This part seats a worm reducer on the trolley of a palletizer, where it turns the gripper about an upright 25 mm shaft that is already held by a bearing below. With that shaft as origin, the trolley's top has a 104 mm hole and a flat seat 112 mm wide in X, which can be tapped M8; the reducer's foot has four M8 threads at 60 x 60 mm, its housing covers Y from -60 to 60, and its servo's flange overhangs X from -90 to -10 near Y = -84. The reducer must find its own centre on the shaft, resist 120 N m, and come off upward together with its servo for service; 40 are needed a year.

Bolted straight to the trolley, the reducer's screws would have to be reached from below. A plate between them turns the fixing round: the reducer is screwed to the plate on the bench, and the plate is screwed down from above.

It is laser-cut S235, 110 x 196 x 10 mm, which fits the 112 mm seat and spans the 104 mm hole. The reducer's screw heads hang in that hole, within a radius of 49 mm. A 46 mm bore clears the shaft.

Three M8 screws hold it, two at Y = 84 and one at X = 25, Y = -84. A fourth at X = -38 would lie under the servo's flange. They don't stand evenly about the shaft, so the torque loads them about their own middle, at X = 8, Y = 28. They lie 73, 63 and 113 mm from it, and the lone screw takes the most: 120 x 0.113 / (0.073² + 0.063² + 0.113²) = 610 N. An M8 screw of class 8.8 clamps with about 16 kN, which at a friction of 0.15 holds 2400 N. All screw holes are 9 mm, so the reducer can settle on the shaft before the screws are tightened.

CAD program (CadQuery, mm):

```python
"""Head drive plate. Lets the reducer centre itself on the head shaft, and lift off from above with its servo."""

import cadquery as cq

PLATE_T = 10
WORM_50 = (50, 60, 85, 60, 95)
HEAD_DRIVE, HEAD_DRIVE_SCREWS = (110, 196), [(-38, 84), (38, 84), (25, -84)]


result = (
    cq.Workplane("XY")
    .box(*HEAD_DRIVE, PLATE_T, centered=(True, True, False))
    .edges("|Z")
    .fillet(8)
    .faces(">Z")
    .workplane(origin=(0, 0, 0))
    .hole(46)
    .rarray(WORM_50[3], WORM_50[3], 2, 2)
    .hole(9)
    .pushPoints(HEAD_DRIVE_SCREWS)
    .hole(9)
)
```
